Moving part of the filling valve in a nitrogen gas spring. Supply gas lifts it; a spring and the charge shut it. Heights are from the floor of the valve pocket, plus toward the chamber.

- Pocket: 5.6 mm wide above 0. Recess 4.4 mm wide from 0 to -0.8. Throat 2.5 H7 from -0.8 to -2.3.
- O-ring 2 x 1 in the recess; this part must squeeze it by 20% and no more, and carry it off its seat.
- Fixed retainer: face at +4, 2 thick, with a 1.6 mm hole to guide this part. Two gas holes begin 1.5 mm from the axis.
- Coil spring: 3 outside, 2.4 inside, 3.2 long when shut; it must not be pressed below 2.2.
- Lift 0.5 to 1 mm.
- A port screw reaches up to -2.15 and must not touch. A 2 mm pin, pushed in through the throat, empties the spring.
- 480 bar from the chamber side; 150 bar supply.
- 10,000 a year.

A small stepped pin, turned from brass rod in one chucking, does all of this. The 5 mm head spans the 4.4 mm recess. It lands on the pocket floor once the 1 mm cord is squeezed to 0.8 mm, so chamber pressure can't crush the rubber further.

Under the head a 2 mm neck carries the O-ring, and a 2.47 mm bead below it pulls the ring off the seat when the poppet lifts. The bead also guides the poppet in the throat, with 0.03 mm of play. Below it a 45° cone runs down to a 1.2 mm tip at -1.84. That is inside the throat and 0.3 mm clear of the port screw, but a pin still reaches it.

Above the 0.8 mm head, a 2.2 mm stem centres the spring. It ends 0.8 mm short of the retainer, which sets the lift and leaves the spring 2.4 mm long. At full lift the bead stands 0.4 mm clear of the throat, so gas can pass. A 1.5 mm tail slides in the retainer's hole.

The model, in OpenSCAD:

```openscad
// Valve poppet. Origin: the head's underside. The bead carries the O-ring off its seat; the tip stays inside the throat

$fn = 96;

SPIGOT_PLAY = 0.03;  // on the diameter, in an H7 bore: the gap behind the O-ring, too narrow for it to extrude
BREAK = 0.2;
THROAT_D = 2.5;
SEAT_DEPTH = 0.8;
TIP_D = 1.2;
BEAD_D = THROAT_D - SPIGOT_PLAY;
BEAD_L = 0.4;
NECK_D = 2;
POPPET_D = 5;
POPPET_T = 0.8;
GUIDE_D = 2.2;
TAIL_D = 1.5;
TAIL_L = 2;
LIFT = 0.8;
SPRING_L = 3.2;
GUIDE_TOP = POPPET_T + SPRING_L - LIFT;

// Length of a cone from one diameter to the other, at that angle to the axis.
function lead(large, small, angle) = (large - small) / 2 / tan(angle);

module poppet() {
    bead_bottom = -SEAT_DEPTH - BEAD_L;
    tip = bead_bottom - lead(BEAD_D, TIP_D, 45);
    top = GUIDE_TOP + TAIL_L;

    rotate_extrude()
        polygon([
            [0, tip],
            [TIP_D / 2, tip],
            [BEAD_D / 2, bead_bottom],
            [BEAD_D / 2, -SEAT_DEPTH],
            [NECK_D / 2, -SEAT_DEPTH],
            [NECK_D / 2, 0],
            [POPPET_D / 2, 0],
            [POPPET_D / 2, POPPET_T],
            [GUIDE_D / 2, POPPET_T],
            [GUIDE_D / 2, GUIDE_TOP],
            [TAIL_D / 2, GUIDE_TOP],
            [TAIL_D / 2, top - BREAK],
            [TAIL_D / 2 - BREAK, top],
            [0, top]
        ]);
}

poppet();
```
